Behind an air cylinder's piston, this part enters a 24 mm lip seal at the end of the stroke and so traps the air that brakes the load over about 30 mm. Measured rearward from its seat on the piston, the rod's 13.96 mm end stands out 6 mm, a rubber-like stop ring with a 22.2 mm hole and a 2 mm flange must be kept in place, the seal's lip lies at 3.5 mm when the piston has stopped, and a 28 mm pocket ends at 42.5 mm. An M10 screw with a 6.4 mm head and a 20 × 2 washer clamps the part to the piston with 16 kN; 12,000 are needed a year.

The braking length sets the size: 34 mm from the seat, with a 1.5 mm taper at the nose that opens the seal's lip gently. The lip closes about 30 mm before the stop. With the screw head on top, 2.1 mm stays free to the pocket's floor.

It is turned from 6061-T6, light because it moves with the piston.

The foot is 22 mm in diameter and 2 mm high, and stands in the stop ring's hole. Above it the body steps out to 24 mm and shuts the ring's flange in.

A 14 mm socket, 7.5 mm deep, centres the part on the rod's end with 1.5 mm to spare, so the clamp force goes into the piston. The foot bears on 192 mm²: 16,000 / 192 = 83 MPa.

The washer sinks flush into a 20.3 mm recess, which saves 2 mm of length.

CAD program (FreeCAD, mm):

```python
"""Rear spear."""

import FreeCAD as App
import Part
from FreeCAD import Vector

EDGE = 0.3
BUMPER_SUNK = 2
PILOT_D = 14
SPEAR_D, SPEAR_OUT, SPEAR_NOSE_D, SPEAR_NOSE_L = 24, 32, 22.8, 1.5  # 30 of cushioning
SPEAR_L, SPEAR_FOOT_D = SPEAR_OUT + BUMPER_SUNK, 22  # the foot stands in the bumper's hole
SPEAR_SOCKET_L, SPEAR_HOLE_D, WASHER_SEAT_D = 7.5, 11, 20.3
WASHER_T = 2


def turned(*outline):
    """A solid of revolution about z, from its outline of (radius, z)."""
    points = [Vector(r, 0, z) for r, z in outline]
    profile = Part.Face(Part.makePolygon(points + points[:1]))
    return profile.revolve(Vector(0, 0, 0), Vector(0, 0, 1), 360)


def spear_foot_outline():
    """The foot of a spear, and the shoulder that shuts the bumper in."""
    foot = SPEAR_FOOT_D / 2
    return [(foot - EDGE, 0), (foot, EDGE), (foot, BUMPER_SUNK), (SPEAR_D / 2, BUMPER_SUNK)]


def spear_outline():
    """The outside of a spear, from the mouth of its bore on the piston to its nose."""
    hole = PILOT_D / 2
    return [(hole, EDGE), (hole + EDGE, 0), *spear_foot_outline(), (SPEAR_D / 2, SPEAR_L - SPEAR_NOSE_L), (SPEAR_NOSE_D / 2, SPEAR_L)]


def make_rear_spear():
    seat = SPEAR_L - WASHER_T
    return turned(*spear_outline(), (WASHER_SEAT_D / 2, SPEAR_L), (WASHER_SEAT_D / 2, seat), (SPEAR_HOLE_D / 2, seat),
                  (SPEAR_HOLE_D / 2, SPEAR_SOCKET_L), (PILOT_D / 2, SPEAR_SOCKET_L))


result = make_rear_spear()
Part.show(result)
```
